Each pole of a 100 A switch has a rotor made of two equal halves, the second turned 180° about x and welded to the first by ultrasound. Design that half. Datum: rotor axis z, pole middle z = 0.

It carries two contact bars, 8 mm wide, which together fill z 3 to 11. They cross at y = 9 and leave at 45° and 135°. Their clip is 16 mm wide and reaches down to y = 2.

The housing has 26.7 mm bearing bores from |z| 14.1 to 17.5, each in a ring 31.2 mm across, and side walls at |z| 15.3. In OFF, housing blocks 10.6 mm wide stand at 22.5° and every 90°, from radius 19.8 outward; the throw is 50°, and for its last 5° notches in the blocks, to radius 21.5, take the rotor's stop lugs. Arc plates begin at radius 22.

Rotors follow each other every 35 mm and pass the torque on, with an estimated peak of 25 N m at the first. The stops take 5.2 J / 8 = 0.65 J per half. Life is 10,000 operations. We need 160,000 a year.

Because both halves are equal, one mould makes the whole rotor: each half's cup holds a pair of bars, and its disc is the lid of the other cup. PA6-GF30 V0 insulates the bars and is stiff enough for the drive. A flat rim would give the ultrasonic weld no edge to melt first, so a pointed ridge 0.5 mm high and 0.58 mm wide runs along the cup's rim and stops short of the bars' openings. The rim itself ends 0.1 mm short of the other disc, and the ridge melts as the halves close the last 0.4 mm. Its section, 0.5 × 0.58 / 2 = 0.145 mm², about fills that gap where the rim is 1.4 to 1.7 mm wide. A gap of 0.05 mm would hold only 0.07 to 0.08 mm² and squeeze the rest out, partly toward the bars.

The bars leave through openings 8.45 mm wide. That leaves them 0.15 to 0.2 mm each side, so they can float and settle on their knives. A pocket 16.7 mm wide at its mouth seats the clip.

The disc is 39 mm across and 3.1 mm thick at its rim. Four lugs on its rim, to radius 21.2, share the stopping blow. A recess of 31.8 mm round the journal laps the bearing ring and lengthens the insulating path.

Two dogs of 90° fill the gaps of the next rotor's dogs. They reach 3.3 mm past the pole's face, so they overlap by 6.6 mm. At the peak each carries 25 N m / (2 × 8.25 mm) = 1.5 kN, or 66 MPa on 3.5 × 6.6 mm. Their corners see more, so an endurance test must prove them. Ribs tie their flanks to the journal.

The part in build123d (millimetres):

```python
"""Rotor half. Drawn with its bars on the knives. Its cup holds one pair of bars, and its disc is the lid of the other half's cup"""

from math import cos, radians, sin
from build123d import *

PITCH = 35
DRAFT = 0.5
WALL = 2.2
SIDE = PITCH / 2
FLOOR = SIDE - WALL
PLANE = 7  # middle of the pair of bars
BAR_W = 8
BAR_T = 2.5
CHORD = 9
PEG_H = 1.5
CLIP_T = 0.6
CLIP_R = 2.4
CLIP_W = 16
OPEN = 45
PLATE_OUT = 32.5
CHUTE_W = 10.6
DRUM, DISC_Z, JOURNAL, DOG_IN, DOG_OUT, DOG_H = 18, 11.9, 13.2, 6.5, 10, 3.3
BEARING_R, DISC_R, STOP_R, DOG_RIB = JOURNAL + 2.4, 19.5, 21.2, 20  # the ribs in degrees
RIM, RIDGE_H, RIDGE_W = DISC_Z - 0.1, 0.5, 0.58  # the cup's rim, and the ridge on it that melts first in the ultrasonic weld
CUT, KEEP = Mode.SUBTRACT, Mode.INTERSECT
at = Plane.XY.offset


def drafted(sketch, end, angle=DRAFT, mode=Mode.ADD):
    """Extrudes a level, private sketch up or down to height end with draft, so that it narrows on the way."""
    faces = sketch.sketch.faces()
    start = faces[0].center().Z
    way = Plane((0, 0, start), z_dir=(0, 0, end - start))
    prisms = [Solid.extrude(face, (0, 0, end - start)) for face in faces]
    add([prism.draft([f for f in prism.faces() if abs(f.normal_at().Z) < 0.5], way, angle) for prism in prisms], mode=mode)


def polar(r, angle, across=0):
    c, s = cos(radians(angle)), sin(radians(angle))
    return r * c - across * s, r * s + across * c


def span(x0, x1, y0, y1, mode=Mode.ADD):
    with Locations(((x0 + x1) / 2, (y0 + y1) / 2)):
        Rectangle(abs(x1 - x0), abs(y1 - y0), mode=mode)


def outline(*corners, mode=Mode.ADD):
    """A polygon of corners (x, y), or (x, y, radius) where they are round."""
    turn = sum(a[0] * b[1] - b[0] * a[1] for a, b in zip(corners, corners[1:] + corners[:1]))
    with BuildSketch() as shape:
        Polygon(*[c[:2] for c in corners[::1 if turn > 0 else -1]], align=None)
        for x, y, r in (c for c in corners if len(c) == 3):
            fillet(shape.vertices().sort_by_distance((x, y, 0))[0], r)
    add(shape.sketch, mode=mode)


def dogs(start, sweep, inner=DOG_IN, outer=DOG_OUT):
    """Two opposite jaws of a coupling."""
    with BuildSketch() as shape:
        with PolarLocations(0, 2, start):
            outline((0, 0), (30, 0), polar(30, sweep))
        Circle(outer, mode=KEEP)
        Circle(inner, mode=CUT)
    add(shape.sketch)


def ridge(middle):
    """The section of the weld's ridge, standing on the cup's rim."""
    outline((middle - RIDGE_W / 2, RIM), (middle + RIDGE_W / 2, RIM), (middle, RIM + RIDGE_H))


def rotor_disc(angle=0, gap=0, mode=Mode.ADD):
    """A rotor's disc with its four stop lugs, or with gap the room round it."""
    flank = [polar(r, -OPEN / 2, CHUTE_W / 2 + 0.05) for r in (DRUM, PLATE_OUT)]
    with BuildSketch() as shape:
        with PolarLocations(0, 4, angle):
            outline(*flank, *[(x, -y) for x, y in reversed(flank)])
        Circle(STOP_R + gap, mode=KEEP)
        Circle(DISC_R + gap)
    add(shape.sketch, mode=mode)


with BuildPart() as rotor:
    with BuildSketch(at(-DISC_Z)):
        rotor_disc()
    extrude(amount=DISC_Z + 0.3 - FLOOR)
    with BuildSketch(at(-FLOOR), mode=Mode.PRIVATE) as sketch:  # its rim laps the shell's bearing, as a labyrinth
        Circle(BEARING_R + 0.3)
    drafted(sketch, -DISC_Z - 2, mode=CUT)
    with BuildSketch(at(-DISC_Z), mode=Mode.PRIVATE) as sketch:
        Circle(DRUM - 0.2)
        span(-30, 30, -0.09, 30, KEEP)
    drafted(sketch, RIM, 0.8)
    with BuildSketch(at(DISC_Z), mode=Mode.PRIVATE) as sketch:
        Circle(DRUM - 2.2)
        span(-30, 30, CHORD - BAR_W / 2 - 1.2, 30, KEEP)
        span(-CLIP_W / 2 - 0.35, CLIP_W / 2 + 0.35, CHORD - BAR_W / 2 - CLIP_R - CLIP_T - 0.35, CHORD)  # seat for the clip
    drafted(sketch, -DISC_Z, 0.8, CUT)
    with BuildSketch(at(DISC_Z), mode=Mode.PRIVATE) as sketch:
        with PolarLocations(DRUM - 1, 2, 45, 180):
            Rectangle(6, BAR_W + 0.45)
    drafted(sketch, PLANE - BAR_T - PEG_H - 0.3, mode=CUT)
    with BuildSketch(Plane.YZ):  # weld ridge along the rim's straight wall
        ridge(0.95)
    extrude(amount=15.5, both=True)
    for start, end in ((5, 28), (62, 118), (152, 175)):  # and along its round wall, clear of the openings
        with BuildSketch(Plane((0, 0, 0), x_dir=(*polar(1, start), 0), z_dir=(*polar(1, start - 90), 0))):
            ridge(DRUM - 1.37)
        revolve(axis=Axis.Z, revolution_arc=end - start)
    with BuildSketch(at(-DISC_Z - 2), mode=Mode.PRIVATE) as sketch:
        Circle(JOURNAL)
    drafted(sketch, 0.4 - SIDE)
    with BuildSketch(at(-SIDE), mode=Mode.PRIVATE) as sketch:
        Circle(JOURNAL - 1.9)
    drafted(sketch, -DISC_Z - 2, mode=CUT)
    with BuildSketch(at(-DISC_Z - 2), mode=Mode.PRIVATE) as sketch:  # ribs tie the dogs' flanks to the journal
        for start in (0, 90 - DOG_RIB):
            dogs(start, DOG_RIB, DOG_IN, JOURNAL - 1)
    drafted(sketch, 0.4 - SIDE)
    with BuildSketch(at(-DISC_Z - 2), mode=Mode.PRIVATE) as sketch:
        dogs(0, 90)  # their draft is their play
    drafted(sketch, -DOG_H - SIDE)

result = rotor.part
```
